Eight M6 button screws clamp a robot's elbow housing to its gear. The housing's web is cast aluminium, 6 mm thick, with a yield of about 190 MPa. The screws' heads need something better to bear on.

- Screws: on a 42 mm circle, the first at 22.5°; heads 10.5 mm across, about 8 kN each.
- Between them the web has four radial slots, at 0°, 90°, 180° and 270° on a 47 mm circle, 6 mm wide and 6.6 long. Loose-ended 6 mm dowels stand in them, 0.5 mm below the surface, and must not work out.
- A rubber cap, 10 mm wide, in the centre must stay free.
- The piece goes in through a 54 mm bore.
- The joint passes 157 Nm at its peak.
- Yearly need: 2,000.

By friction the screws hold 8 x 8,000 x 0.15 x 0.021 = 202 Nm, but only while they keep their tension. A bare head bears on 52 mm², which is 8,000/52 = 154 MPa on a casting that yields at 190. It could settle and lose clamping force.

A steel ring, 1.5 mm thick, spreads each head's load over more than one and a half times that area. One ring is also simpler to place down a deep bore than eight washers, and it covers the dowels, so they can't back out.

The heads span from 31.5 to 52.5 mm in diameter. A bore of 31 and an outside of 53 support them fully, pass the 54 mm bore and leave the centre cap free. The eight holes are 6.6 mm. It is laser cut from C45, tumbled to take off the burr, and blackened.

The model, in build123d:

```python
"""A3 clamp ring."""

from collections import namedtuple
from build123d import *

def top(z, x=0, y=0):
    return Pos(x, y, z)


def ring(face, bolts):
    return [face * Rot(0, 0, 360 * (k + 0.5) / bolts.count) * Pos(bolts.circle / 2, 0) for k in range(bolts.count)]


def centres(places):
    return tuple((p.position.X, p.position.Y) for p in places)


Bolts = namedtuple("Bolts", "circle count m")
Gear = namedtuple("Gear", "kind size ratio flange thick barrel long cup floor output centre cam hub shaft screw fixed moving grams dish nose dowels",
                  defaults=[0, None, None])  # dish: the wave generator's hollow; nose: it carries the motor
Dowels = namedtuple("Dowels", "points d long proud")  # they key a link to its gear's output
CLEAR = {2.5: 2.9, 3: 3.4, 4: 4.5, 5: 5.5, 6: 6.6, 8: 9, 10: 11}
LARGE_DOWEL = (6, 12)
A3_GEAR = Gear("high-torque long-cup", 25, 80, flange=100, thick=15, barrel=82, long=38, cup=62, floor=28, output=60, centre=16,
               cam=(5, 21), hub=(17, 25), shaft=10, screw=4, fixed=Bolts(91, 12, 4), moving=Bolts(42, 8, 6), grams=1450, dish=38,
               dowels=Dowels(centres(ring(Rot(0, 0, 45), Bolts(47, 4, 0))), *LARGE_DOWEL, 5.5))  # they back up the friction of the eight screws
CLAMP_RING = (53, 31, 1.5)  # outside, bore, thickness: one steel washer for all the screws of the A3 output


def clamp_ring_outline():
    with BuildSketch(mode=Mode.PRIVATE) as flat:
        Circle(CLAMP_RING[0] / 2)
        Circle(CLAMP_RING[1] / 2, mode=Mode.SUBTRACT)
        with Locations(*ring(top(0), A3_GEAR.moving)):
            Circle(CLEAR[A3_GEAR.moving.m] / 2, mode=Mode.SUBTRACT)
    return flat.sketch


with BuildPart() as washer:
    extrude(clamp_ring_outline(), CLAMP_RING[2])

result = washer.part
```
